A double-acting cylinder that lifts steel coils needs its rod end closed, with the 75 mm rod guided, sealed and wiped there. Measured inward from the barrel's end face, an M135 × 2 thread runs to 26 mm, a smooth bore of 127 lies between 38 and 66, a 9 mm oil port opens at 60, and the piston has to stop at 65; outward, the lowered saddle comes within 30 of that face, and screw heads begin 93 from the axis. The rod side sees 100 bar, the piston can arrive with 123 kN, the rod may press sideways with an estimated 7 kN, and scale dust settles on it; the yearly need is 12.

This is a screwed plug, turned from C45. Bore, grooves, seat and thread are cut in one chucking, so the rod runs true to the barrel.

- **Stop:** the nose ends at 65 and meets the piston on a ring from 76.5 to 108 in diameter: 123,000/4,565 = 27 MPa. It is only 110 across, so the port at 60 stays open with the piston against it.
- **Thread:** about 19 mm engage, which gives 123,000/(π × 133 × 19/2) = 31 MPa in shear.
- **Rod:** from outside come the wiper, the lip seal with its back-up ring, and two grooves for 15 mm guide tape. The tape runs in oil and takes the side load. The steel bore of 75.5 stays off the rod.
- **Barrel:** an O-ring groove at 43 seals in the smooth bore.

The collar is 160 across and 12 thick, inside the screw heads and at least 18 short of the saddle. It has four pin-spanner holes and an M6 locking thread.

The model, in build123d:

```python
"""Gland."""

from math import cos, radians, sin
from build123d import *

ROD_D = 75
GLAND_THREAD = 135
GLAND_THREAD_L = 26
GLAND_RELIEF = (132, 5)
MOUTH_D = 127
GLAND_L, GLAND_NOSE_D, GLAND_NOSE_L, COLLAR_D, COLLAR_H = 65, 110, 14, 160, 12
GLAND_LOCK_R, GLAND_SCREW = 71.5, 6
SPANNER_PCD, SPANNER_HOLE_D = 110, 10  # for a pin spanner
SPANNER_HOLE_DEPTH = 8
GLAND_RING_Z = 43
GLAND_RING_GROOVE = (121.4, 4.8)
ROD_WIPER, ROD_GUIDE, ROD_SEAL, BACKUP_H = (83, 5), (80, 15), (90, 12), 2  # diameter and width
WIPER_MOUTH_D, SEAL_ROOM = 80.5, 1  # ISO 6195 A housing; room for the oil before the seal's lips
ROD_WIPER_Z, ROD_GUIDE_ZS, ROD_SEAL_Z = -10, (25, 45), 6  # from the barrel's mouth
DOWN = (Align.CENTER, Align.CENTER, Align.MAX)


def section(*corners):
    """Half section of a turned piece, from corners (diameter, z) or (diameter, z, radius)."""
    with BuildSketch(Plane.XZ) as half:
        Polygon(*[(d / 2, z) for d, z, *_ in corners], align=None)
        for d, z, radius in [corner for corner in corners if len(corner) == 3]:
            fillet(half.vertices().sort_by_distance((d / 2, z, 0))[0], radius)
    return half.sketch


def band(bore, outside, z, width):
    """Half section of a plain ring or groove."""
    return section((bore, z), (outside, z), (outside, z + width), (bore, z + width))


def circle_of(pcd, count, start=0):
    """Places on a bolt circle."""
    turns = [radians(start + k * 360 / count) for k in range(count)]
    return [(pcd / 2 * cos(a), pcd / 2 * sin(a)) for a in turns]


def drilled(d, depth):
    """A blind hole, from z = 0 down, with the drill's point."""
    with BuildPart() as hole:
        revolve(section((0, 0), (0, -depth - 0.3 * d), (d, -depth), (d, 0)), Axis.Z)
    return hole.part


GLAND_HOLES = circle_of(SPANNER_PCD, 4, 45)
GLAND_BORE_GROOVES = [(*ROD_WIPER, ROD_WIPER_Z), (ROD_SEAL[0], BACKUP_H + ROD_SEAL[1] + SEAL_ROOM, ROD_SEAL_Z - BACKUP_H),
                      *[(*ROD_GUIDE, z) for z in ROD_GUIDE_ZS]]
GLAND_GROOVES = [(*GLAND_RELIEF, 0), (*GLAND_RING_GROOVE, GLAND_RING_Z - GLAND_RING_GROOVE[1] / 2)]


def plug_corners():
    """What the gland has in the barrel's mouth: thread, seat of the O-ring, and a nose that stops the piston."""
    seat, nose_z = MOUTH_D - 0.1, GLAND_L - GLAND_NOSE_L
    return [(GLAND_THREAD, 0), (GLAND_THREAD, GLAND_THREAD_L - 1.5), (GLAND_THREAD - 3, GLAND_THREAD_L), (seat, GLAND_THREAD_L),
            (seat, nose_z - 2), (seat - 1.5, nose_z), (GLAND_NOSE_D, nose_z), (GLAND_NOSE_D, GLAND_L - 1), (GLAND_NOSE_D - 2, GLAND_L)]


bore, spanner_hole = ROD_D + 0.5, drilled(SPANNER_HOLE_D, SPANNER_HOLE_DEPTH)
with BuildPart() as gland:
    revolve(section((bore, ROD_WIPER_Z), (WIPER_MOUTH_D, ROD_WIPER_Z), (WIPER_MOUTH_D, 0.5 - COLLAR_H), (WIPER_MOUTH_D + 1, -COLLAR_H),
                    (COLLAR_D - 2, -COLLAR_H), (COLLAR_D, 1 - COLLAR_H), (COLLAR_D, 0),
                    *plug_corners(), (bore + 1, GLAND_L), (bore, GLAND_L - 0.5)), Axis.Z)
    for floor, width, z in GLAND_BORE_GROOVES:
        revolve(band(0, floor, z, width), Axis.Z, mode=Mode.SUBTRACT)
    for floor, width, z in GLAND_GROOVES:
        revolve(band(floor, COLLAR_D, z, width), Axis.Z, mode=Mode.SUBTRACT)
    with Locations(*[Location((x, y, -COLLAR_H), (180, 0, 0)) for x, y in GLAND_HOLES]):
        add(spanner_hole, mode=Mode.SUBTRACT)
    with Locations((0, -GLAND_LOCK_R, 0)):  # locking screw
        Cylinder(GLAND_SCREW / 2, COLLAR_H, align=DOWN, mode=Mode.SUBTRACT)

result = gland.part
```
